Sheet covers shield the rails of our robot track, and a carriage part runs underneath them. We need the support that holds two cover ends up from the beam's outer side, every 1,500 mm; 1,600 a year.

Datum: the beam's outer face and its top. The beam is a tube with 8 mm wall, 200 mm high. The covers' underside is 115 mm above its top. Their four M5 screws form a rectangle 24 mm across by 32 along, centred 22 mm inboard of the face.

The moving parts fill the space inboard of the support: from 44 to 95 mm above the beam's top they reach as far as 2 mm outboard of the face. The cover's skirt hangs down with its inner side 14 mm outboard.

A person may step on the cover's inner edge right at the support: 1 kN, 65 mm inboard of the face. Workshop air, chips.

Between the moving parts and the skirt there are 12 mm, and the support has to pass up through them. A straight bracket on the beam's face would stand partly in the moving parts' way. So I crank it: a foot flat on the face, a 7.5 mm step outward above the beam's top, then an upright and a shelf that turns inward under the covers. The upright stands 5.5 mm clear of the moving parts and 1.5 mm inside the skirt.

It is 5 mm S235 sheet, 140 mm wide. A foot on the cover's edge acts 75 mm from the upright: 75,000 N mm / (140 × 5² / 6) = 129 MPa, against a yield of 235.

Two M6 screws, one above the other, hold the foot in threads in the tube's wall. The shelf has four M5 threads, so the covers go on from above without nuts. Laser, brake, tumbling for the edges, then paint.

CAD program (CadQuery, mm):

```python
"""Cover post. The origin lies midway between the four cover screws, level with the covers' top: 22 inboard of the beam's outer face and 118 above the beam's top.
x runs outboard, y along the beam and z up."""

import math
import cadquery as cq

CLEAR = {3: 3.4, 4: 4.5, 5: 5.5, 6: 6.6, 8: 9, 10: 11, 12: 13.5, 16: 17.5, 20: 22}  # ISO 273 medium
SHEET = 3
HEAVY = 5

BEAM_W = 120
BEAM_IN = 310
COVER_X = 408
COVER_SCREW_X = 12
COVER_SCREW_Y = 16
POST_FOOT_X, POST_CRANK, POST_W = BEAM_IN + BEAM_W + HEAVY / 2 - COVER_X, 7.5, 140  # cranked to stand 5.5 clear of the moving parts
UNDER_COVER = -SHEET - HEAVY / 2
POST_HOLES = [(0, -146), (0, -190)]

t = HEAVY
width = POST_W
leg_x = POST_FOOT_X
leg_d = CLEAR[6]
arm_d = 5

# Middle line of the folded sheet
top_x = leg_x + POST_CRANK
crank_z = -115
crank_top = crank_z + POST_CRANK / math.tan(math.radians(15))

# Corners of the section, inboard and outboard of the middle line
h = t / 2
miter = h * math.tan(math.radians(15 / 2))
inboard = [(leg_x - h, crank_z + miter), (top_x - h, crank_top + miter), (top_x - h, UNDER_COVER - h)]
outboard = [(leg_x + h, crank_z - miter), (top_x + h, crank_top - miter), (top_x + h, UNDER_COVER + h)]

post = (
    cq.Workplane("XZ", origin=(0, width / 2, 0))
    .polyline(
        [
            (leg_x - h, -205),
            *inboard,
            (-24, UNDER_COVER - h),
            (-24, UNDER_COVER + h),
            *outboard[::-1],
            (leg_x + h, -205),
        ]
    )
    .close()
    .extrude(width)
)

# Bends: radius t inside, 2 t outside
bends = [*zip(inboard, (2 * t, t, t)), *zip(outboard, (t, 2 * t, 2 * t))]
for (x, z), radius in bends:
    post = post.edges(cq.selectors.NearestToPointSelector((x, 0, z))).fillet(radius)

leg_holes = (
    cq.Workplane("YZ", origin=(leg_x - t, 0, 0))
    .pushPoints(POST_HOLES)
    .circle(leg_d / 2)
    .extrude(2 * t)
)
arm_holes = (
    cq.Workplane("XY")
    .rarray(2 * COVER_SCREW_X, 2 * COVER_SCREW_Y, 2, 2)
    .circle(arm_d / 2)
    .extrude(-2 * t)
)

result = post.cut(leg_holes).cut(arm_holes)
```
